A square shaft, 19.05 mm across its ground faces, slides through the rear wall of a vacuum chamber. Its faces stand at 45°. Design the frame that guides it there without wedging; 12 a year.

The frame sits in a 39 bore, 44 long, carried by a flange behind it. It must come off and return without losing the shaft's aim. The tube beyond is pumped past it, and the shaft's rear end runs in that tube on rollers of its own.

Rollers are ball bearings, 3 bore, 7 outside, 3 wide, on 3 mm pins, with a 0.5 shim on each side. On the lower faces they are rigid, and must also stop the shaft turning. On each upper face one bearing runs on a loose pin 14 long, pressed down by a leaf spring, 14 x 22 x 0.6, which the pin should bend by 0.5. We estimate about 50 N on any bearing, still to be tested. Bake: 100 °C.

Three rigid bearings fix the shaft's place in the frame: one on one lower face, and two side by side, 10 apart, on the other, which stop it turning. Along the shaft they stand only 4.5 apart, so its direction comes from the rollers at its rear end. The two upper ones are sprung, so small errors in shaft or frame cannot jam it.

Every pin lies 19.05/2 + 3.5 = 13.03 from the axis. The upper pins float in open beds. The springs' flats are 14 from the axis, so a pin's top, at 14.53, stands 0.5 proud.

Bearing slots are 4.1 wide: 3 for the bearing, 1 for its shims and 0.1 of play. The rigid ones open to the front, where bearings slip in before their pins are pressed through.

The frame is milled from 304L, 37 across and 28 long. Its 20 mm square way leaves nearly 0.5 round the shaft, which helps to pump the tube. Two 3 mm dowels restore the aim, and three unevenly spaced M3 screws let it fit only one way.

The model, in CadQuery:

```python
"""Bearing frame. Holds five bearings against the four faces of the shaft; those on +x and +y are sprung, so that it cannot wedge.

Drawn square to the axes, with its front at z = 0; in the chamber it is turned by 45 degrees, so that +x and +y both point obliquely upward.
"""

import math
import cadquery as cq

PITCH = {2: 0.4, 3: 0.5, 4: 0.7, 5: 0.8, 6: 1, 8: 1.25}
CORE = {2: 1.6, 3: 2.5, 4: 3.3, 5: 4.2, 6: 5, 8: 6.8}
THREAD_PAST, CORE_PAST = 1.5, 3.5  # pitches that a blind thread and its core hole run past the screw
WIDE_EDGE = 1
DOWEL_PRESS = 0.02
DOWEL_PLAY = 0.04
SHAFT = 19.05  # across the tracks
GUIDE_BEARING = {"bore": 3, "outside": 7, "width": 3, "race": 4.3}  # 683
AXLE_D, AXLE_L, SHORT_AXLE_L = 3, 20, 14
SPOT_D, AXLE_BED_W = 4, 3.05
ROLLER_GAP = 0.5  # round a roller in its window
RACE_SHIM_T = 0.5
ROLLER_END_PLAY = 0.1
ROLLER_SLOT = GUIDE_BEARING["width"] + 2 * RACE_SHIM_T + ROLLER_END_PLAY
FRAME_D, FRAME_L = 37, 28
FRAME_WAY, FRAME_WAY_R = 20, 2.8
FRAME_CIRCLE = 31
FRAME_SCREW_GRIP = 5.5
FRAME_SCREW_ANGLES = (160, 250, 290)  # clear of the springs' flats; the frame fits one way only
FRAME_DOWEL_ANGLE = 135
FRAME_DOWEL_DEPTH = 6
SIDE_ROLLER_AT, TWIN_ROLLER_AT = 4.5, 9  # from the frame's front
TWIN_PITCH = 10
SIDE_ANGLE, TWIN_ANGLE, SPRUNG_ANGLES = 180, 270, (90, 0)
FRONT_AXLE_R = (SHAFT + GUIDE_BEARING["outside"]) / 2
LEAF_SEAT = 14
LEAF_SCREW_AT, LEAF_SCREW_PITCH = 24, 8


def on_circle(diameter, angle):
    a = math.radians(angle)
    return (diameter / 2 * math.cos(a), diameter / 2 * math.sin(a))


def row(pitch, count):
    return [pitch * (k - (count - 1) / 2) for k in range(count)]


FRAME_SCREWS = [on_circle(FRAME_CIRCLE, a) for a in FRAME_SCREW_ANGLES]
FRAME_DOWELS = [on_circle(FRAME_CIRCLE, FRAME_DOWEL_ANGLE + a) for a in (0, 180)]


def roller_window():
    """The round-ended slot in which a sprung roller runs, on the +x side."""
    outside = GUIDE_BEARING["outside"]
    return (
        cq.Workplane("YZ", origin=(FRONT_AXLE_R - outside / 2 - ROLLER_GAP, 0, TWIN_ROLLER_AT))
        .slot2D(outside + ROLLER_SLOT, ROLLER_SLOT, 90)
        .extrude(2 * outside)
    )


def roller_notch(angle, along, aside=0):
    """The slot in which a roller runs, open to the front of the frame."""
    outside = GUIDE_BEARING["outside"]
    return (
        cq.Workplane("XY")
        .box(2 * outside, ROLLER_SLOT, FRAME_L, centered=(True, True, False))
        .translate((FRONT_AXLE_R, aside, along + outside / 2 + ROLLER_GAP - FRAME_L))
        .rotate((0, 0, 0), (0, 0, 1), angle)
    )


def axle_hole(plane, middle, length):
    """A reamed cross hole about the middle of its pin, with a spot face where the pin goes in."""
    spot = (
        cq.Workplane(plane, origin=middle)
        .workplane(offset=length / 2)
        .circle(SPOT_D / 2)
        .extrude(length / 2)
    )
    return (
        cq.Workplane(plane, origin=middle)
        .circle((AXLE_D - DOWEL_PRESS) / 2)
        .extrude(length, both=True)
        .union(spot)
    )


way = cq.Workplane("XY").rect(FRAME_WAY, FRAME_WAY).extrude(FRAME_L).edges("|Z").fillet(FRAME_WAY_R)
frame = (
    cq.Workplane("XY")
    .circle(FRAME_D / 2)
    .extrude(FRAME_L)
    .edges("<Z")
    .chamfer(WIDE_EDGE)
    .cut(way)
)

frame = frame.cut(roller_notch(SIDE_ANGLE, SIDE_ROLLER_AT))
for aside in row(TWIN_PITCH, 2):
    frame = frame.cut(roller_notch(TWIN_ANGLE, TWIN_ROLLER_AT, aside))
frame = frame.cut(axle_hole("ZX", (-FRONT_AXLE_R, 0, SIDE_ROLLER_AT), AXLE_L))
frame = frame.cut(axle_hole("YZ", (0, -FRONT_AXLE_R, TWIN_ROLLER_AT), AXLE_L))

# Flats for the leaf springs, and the open beds in which the sprung axles float
flat = cq.Workplane("YZ", origin=(LEAF_SEAT, 0, 0)).box(
    FRAME_D, FRAME_L, FRAME_D / 2, centered=(True, False, False)
)
bed = (
    cq.Workplane("YZ", origin=(LEAF_SEAT, 0, TWIN_ROLLER_AT))
    .slot2D(SHORT_AXLE_L + AXLE_BED_W, AXLE_BED_W)
    .extrude(-AXLE_D)
)
leaf_screws = (
    cq.Workplane("YZ", origin=(LEAF_SEAT, 0, LEAF_SCREW_AT))
    .pushPoints([(x, 0) for x in row(LEAF_SCREW_PITCH, 2)])
    .circle(2 / 2)
    .extrude(-(LEAF_SEAT - FRAME_WAY / 2))
)
for angle in SPRUNG_ANGLES:
    for tool in (roller_window(), flat, bed, leaf_screws):
        frame = frame.cut(tool.rotate((0, 0, 0), (0, 0, 1), angle))

# Blind tapped holes, whose core holes run on past the thread, and dowel holes
frame = (
    frame.copyWorkplane(cq.Workplane("XY", origin=(0, 0, FRAME_L)))
    .pushPoints(FRAME_SCREWS)
    .hole(3, FRAME_SCREW_GRIP + THREAD_PAST * PITCH[3])
    .pushPoints(FRAME_SCREWS)
    .hole(CORE[3], FRAME_SCREW_GRIP + CORE_PAST * PITCH[3])
    .pushPoints(FRAME_DOWELS)
    .hole(AXLE_D + DOWEL_PLAY, FRAME_DOWEL_DEPTH)
)

result = frame
```
